- Hollow post that holds a swivelling hose elbow on an air cylinder. Supply air passes freely; exhaust must pass a needle.
- Datum: its shoulder on a captive sealing washer, 10 x 4.4 x 1 mm. Below that, an M5 x 0.8 port with 6.2 mm of thread.
- Elbow: 9.5 mm bore from 0.1 to 12.1 mm above the datum, opening to the hose at 7 to 9 mm and flaring to 10 mm over its top 0.5 mm. It turns but stays on.
- Bought seals: two 8 x 1 O-rings, and a 5.5 x 9.5 x 1.6 cup whose lip faces the port.
- Needle: closes a 1.2 mm seat and rises 2.5 mm. Its 6.1 mm collar carries a 1 mm O-ring, and the collar's top is 3.2 mm above the seat when shut.
- Needle's threaded bush: 8.02 mm across, 2.5 mm long, with a 7.2 mm neck on top. Air at 10 bar pushes it up with 30 N.
- 2,000 a year.

Turning from 10 mm hexagon brass gives the spanner faces for free, and the underside of the hexagon's corners keeps the elbow on. Nickel plating follows.

From the port, a 2 mm bore leads to a cross hole below the cup seal. Supply air folds the cup's lip and enters there. Exhaust spreads the lip, so it must rise through the 1.2 mm seat, whose top is 7 mm above the datum, and leave by a second cross hole at 7.8 mm, level with the elbow's opening. A 9.2 mm collar backs the cup to within 0.15 mm of the elbow's bore.

The O-rings sit at both ends of the 9.45 mm shank, outside both cross holes. The upper groove leaves 0.875 mm of wall round the 6.2 mm needle chamber.

The bush seat begins 5.7 mm above the needle seat: 3.2 mm of needle plus 2.5 mm of lift. A rim, 0.6 mm thick at its root, is rolled over the bush's neck and holds the 30 N.

The part in build123d (millimetres):

```python
"""Stem."""

from math import radians, tan
from build123d import *

LEAD_IN = 0.3
M5 = (5, 0.8)
WASHER_T = 1
STEM_D, STEM_L, STUD_L = 9.45, 12.2, 6
HEX_AF, HEX_H = 10, 3
HEX_UNDERSIDE = [(10.6, STEM_L), (12, STEM_L + 0.4)]  # the chamfer leaves a ledge that keeps the elbow on
STEM_TOP = STEM_L + HEX_H
SMALL_GROOVE_W = 1.3
SWIVEL_GROOVES = [(7.95, z, z + SMALL_GROOVE_W) for z in (0.8, 10)]
CUP_GROOVE = (5.5, 4.1, 5.7)
CUP_BACKING = (9.2, CUP_GROOVE[2], 6.7)  # backs the cup's heel to within 0.15 of the elbow's plain bore
LOWER_WAIST, UPPER_WAIST = (6.6, 2.7, CUP_GROOVE[1]), (8.2, CUP_BACKING[2], 9.1)
CROSS_HOLE_D, CROSS_HOLES_Z = 1.2, (3.4, 7.8)
STUD_BORE_D, STUD_BORE_END, M5_RELIEF_D = 2, 4.4, 3.9
SEAT_D, SEAT_Z, CHAMBER_D = 1.2, 7, 6.2
STUD_BORE = [(STUD_BORE_D, -STUD_L), (STUD_BORE_D, STUD_BORE_END), (SEAT_D, STUD_BORE_END + 0.15)]
BUSH_D = 8
BUSH_NECK_D = 7.2
BUSH_L = 2.5
LIP_ROOT_T, LIP_TIP_T = 0.6, 0.2  # the stem's rim, rolled over the knurled bush
STUD_RELIEF = (M5_RELIEF_D, -WASHER_T, 0)
STEM_OUTLINE = [(M5_RELIEF_D, -STUD_L), (M5[0], 0.5 - STUD_L), (M5[0], 0), (STEM_D - 2 * LEAD_IN, 0), (STEM_D, LEAD_IN), (STEM_D, STEM_L)]
CHAMBER_OUTLINE = [(SEAT_D, SEAT_Z), (CHAMBER_D, SEAT_Z), (CHAMBER_D, STEM_TOP - BUSH_L - 0.5), (CHAMBER_D + 0.6, STEM_TOP - BUSH_L), (BUSH_D, STEM_TOP - BUSH_L)]
LIP_OUTLINE = [(BUSH_D, STEM_TOP - LIP_ROOT_T), (BUSH_NECK_D, STEM_TOP - LIP_TIP_T), (BUSH_NECK_D, STEM_TOP)]


def half_section(outside, inside=None):
    """Half the section of a piece turned about Z."""
    inside = inside or [(0, outside[0][1]), (0, outside[-1][1])]
    with BuildSketch(Plane.XZ) as section:
        Polygon(*[(d / 2, z) for d, z in [*outside, *inside[::-1]]], align=None)
    return section.sketch


def band(groove, d):
    """The section of a groove in a face of diameter d."""
    root, start, end = groove
    return half_section([(max(root, d), start), (max(root, d), end)], [(min(root, d), start), (min(root, d), end)])


def crown(across_flats, start, end):
    """The outline that chamfers a hexagon's corners at 30 degrees."""
    face, over = across_flats - 0.1, 1.2 * across_flats
    drop = (over - face) / 2 * tan(radians(30))
    return [(face, start), (over, start + drop), (over, end - drop), (face, end)]


with BuildPart() as stem:
    with BuildSketch(Plane.XY.offset(STEM_L)):
        RegularPolygon(HEX_AF / 2, 6, major_radius=False)
    extrude(amount=HEX_H)
    revolve(half_section(HEX_UNDERSIDE + crown(HEX_AF, STEM_L, STEM_TOP)[2:]), Axis.Z, mode=Mode.INTERSECT)
    revolve(half_section(STEM_OUTLINE), Axis.Z)
    for groove in [STUD_RELIEF, LOWER_WAIST, CUP_GROOVE, CUP_BACKING, UPPER_WAIST, *SWIVEL_GROOVES]:
        revolve(band(groove, HEX_AF), Axis.Z, mode=Mode.SUBTRACT)
    # Needle seat, chamber and bush seat; one cross hole below the seat and one above it
    revolve(half_section([*STUD_BORE, *CHAMBER_OUTLINE, *LIP_OUTLINE]), Axis.Z, mode=Mode.SUBTRACT)
    with BuildSketch(Plane.XZ):
        with Locations(*[(0, z) for z in CROSS_HOLES_Z]):
            Circle(CROSS_HOLE_D / 2)
    extrude(amount=STEM_D, both=True, mode=Mode.SUBTRACT)

result = stem.part
```
